The wire drive on a welding robot sits in an open tray and needs a lid that sheds spatter and lets out heat from its 80 W motor. Datum: tray underside z = 0, tray front y = 0, x to the right.

- Tray: 210 long. Outer faces of its side rims at x −161.8 and 45.8, rims 38 high.
- Its front and rear walls run from x −156.8 to 40.8 and rise to 198.8, with the upper left corner cut off at 45° from 20 mm down.
- M4 nuts in both rims at y 14 and 183, z 30.
- M4 nuts in a lip under the top at y 12, x −126, −99, −72 and −45.
- The hood must lift off upward for work on the drive.
- Drips and sparks fall from above.
- It rides on a moving arm, so keep it light.
- 200 a year.

The tray already has its front and rear walls, so the hood only has to wrap over the top and both sides. That is one strip of 1.2 mm DC01 with three bends: 90° on the right, and two of 45° that follow the cut corner on the left. There are no seams to weld. It is powder-coated.

The sides end at z 22 and overlap the rims by 16 mm, so what runs down drips off outside. Eight 4.5 mm holes meet the nuts. With those screws out, the hood lifts straight up.

Heat leaves through 21 louvres in the left wall, three columns of seven. Each is 44 × 10, stands 4 mm out and opens downward, so that sparks from above don't fall in. All are alike, so a turret punch makes them with one tool, in the same set-up as the holes and without a press tool that 200 a year wouldn't repay.

CAD program (build123d, mm):

```python
"""Feeder hood. Here the tray's underside lies at z = 100 and its front at y = 60; x is the brief's."""

import math
from functools import cache
from typing import NamedTuple
from build123d import *

PITCH = {2: 0.4, 3: 0.5, 4: 0.7, 5: 0.8, 6: 1, 8: 1.25, 10: 1.5, 12: 1.75, 16: 1.5}  # M16 is the fine thread of glands and panel sockets
TAP_DRILL = {2: 1.6, 3: 2.5, 4: 3.3, 5: 4.2, 6: 5, 8: 6.8, 10: 8.5, 12: 10.2, 16: 14.5}
CLEAR = {2: 2.4, 3: 3.4, 4: 4.5, 5: 5.5, 6: 6.6, 8: 9, 10: 11, 12: 13.5}
POINT = 140  # drills' point angle


class Holes(NamedTuple):
    """Like holes that go into a face. kind: "drill", "tap" (d is the thread), "ream" or "flat" (a counterbore)."""
    face: Plane
    at: list
    d: float
    depth: float
    kind: str = "drill"
    through: bool = False

    @property
    def drilled(self):
        """How deep the drill's full diameter goes."""
        return self.depth + (0 if self.through else {"tap": 3 * PITCH.get(self.d, 0), "ream": 2}.get(self.kind, 0))

    def places(self, lift=0):
        return [Location(self.face) * Pos(u, v, lift) for u, v in self.at]


def side(x, way, y=0, z=0):
    """A face that looks along x; on it, u is way * y and v is z."""
    return Plane((x, y, z), x_dir=(0, way, 0), z_dir=(way, 0, 0))


def end(y, way, x=0, z=0):
    """A face that looks along y; on it, u is -way * x and v is z."""
    return Plane((x, y, z), x_dir=(-way, 0, 0), z_dir=(0, way, 0))


def level(z, way=1, x=0, y=0):
    """A face that looks up or down; on it, u is x and v is way * y."""
    return Plane((x, y, z), x_dir=(1, 0, 0), z_dir=(0, 0, way))


def outline(points, on=Plane.XY):
    """A sketch through points (u, v), or (u, v, radius) for a rounded corner."""
    with BuildSketch() as sketch:
        with BuildLine():
            Polyline(*[p[:2] for p in points], close=True)
        make_face()
        for p in points:
            if len(p) > 2:
                fillet(sketch.vertices().sort_by_distance((p[0], p[1], 0))[0], p[2])
    flat = sketch.face()
    return on * (flat if flat.normal_at().Z > 0 else -flat)


def drill(*patterns):
    for h in patterns:
        r = (TAP_DRILL[h.d] if h.kind == "tap" else h.d - 0.2 * (h.kind == "ream")) / 2
        tip = 0 if h.through or h.kind == "flat" else r / math.tan(math.radians(POINT / 2))
        below = [(0, -h.drilled - tip), (r, -h.drilled), (r, -h.depth)] if h.drilled > h.depth else [(0, -h.depth - tip)]
        tool = Solid.revolve(outline([*below, (h.d / 2, -h.depth), (h.d / 2, 0), (0, 0)], Plane.XZ), 360, Axis.Z)
        add([place * tool for place in h.places()], mode=Mode.SUBTRACT)


def passing(face, at, thread, depth):
    return Holes(face, at, CLEAR[thread], depth, "drill", True)


FEEDER_X, FEEDER_Y, FEEDER_TOP, FEEDER_BEVEL, HOOD_EDGE = (-163, 47), (60, 270), 300, 24, 122
TRAY_THICK = 2
HOOD_THICK = 1.2
LOUVRE, LOUVRE_ROWS, LOUVRE_COLUMNS = (44, 10, 4), range(152, 258, 17), (103, 165, 227)
HOOD_BOLTS = [(y, 130) for y in (74, 243)]


def strip(points, thick, radius, on):
    """The section of a bent sheet whose outside runs through the points, turning left at each."""
    ways = [(Vector(b) - Vector(a)).normalized() for a, b in zip(points, points[1:])]
    lefts = [Vector(-w.Y, w.X) for w in ways]
    inward = [lefts[0], *((a + b) / (1 + a.dot(b)) for a, b in zip(lefts, lefts[1:])), lefts[-1]]
    inner = [tuple(Vector(p) + n * thick)[:2] for p, n in zip(points, inward)]
    return outline([points[0], *((*p, radius + thick) for p in points[1:-1]), points[-1], inner[-1], *((*p, radius) for p in inner[-2:0:-1]), inner[0]], on)


TRAY_X = (FEEDER_X[0] + HOOD_THICK, FEEDER_X[1] - HOOD_THICK)
TRAY_TOP = FEEDER_TOP - HOOD_THICK
CLINCH_D = 5.4  # the hole for an M4 self-clinching nut
TRAY_NUT_HOLES = [Holes(side(x, way), [(way * y, z) for y, z in HOOD_BOLTS], CLINCH_D, TRAY_THICK, through=True) for x, way in zip(TRAY_X, (-1, 1))]
LIP_X = (-135, -36)
LIP_NUT_HOLES = Holes(level(TRAY_TOP, y=FEEDER_Y[0] + 12), [(LIP_X[0] + 9 + 27 * k, 0) for k in range(4)], CLINCH_D, TRAY_THICK, through=True)
HOOD_PATH = [(FEEDER_X[1], HOOD_EDGE), (FEEDER_X[1], FEEDER_TOP), (FEEDER_X[0] + FEEDER_BEVEL, FEEDER_TOP), (FEEDER_X[0], FEEDER_TOP - FEEDER_BEVEL), (FEEDER_X[0], HOOD_EDGE)]


@cache
def louvre():
    """A louvre's hood on z = 0, open toward -y."""
    length, wide, high = LOUVRE
    with BuildPart() as hood:
        extrude(outline([(-wide / 2, 0), (wide / 2, 0), (-wide / 2, high)], side(0, 1)), length / 2, both=True)
        extrude(outline([(-length / 2, 0), (length / 2, 0), (length / 2 - high, high), (high - length / 2, high)], end(0, -1)), wide, both=True, mode=Mode.INTERSECT)
    return hood.part


length, wide, _ = LOUVRE
vents = [side(FEEDER_X[0], -1, y, z) for y in LOUVRE_COLUMNS for z in LOUVRE_ROWS]
with BuildPart() as hood:
    extrude(strip(HOOD_PATH, HOOD_THICK, HOOD_THICK, end(FEEDER_Y[1], -1)), FEEDER_Y[1] - FEEDER_Y[0])
    add([Location(at) * louvre() for at in vents])
    add([Location(at.offset(-HOOD_THICK)) * louvre() for at in vents], mode=Mode.SUBTRACT)
    drill(*(passing(h.face.offset(HOOD_THICK), h.at, 4, HOOD_THICK) for h in (*TRAY_NUT_HOLES, LIP_NUT_HOLES)))

result = hood.part
```
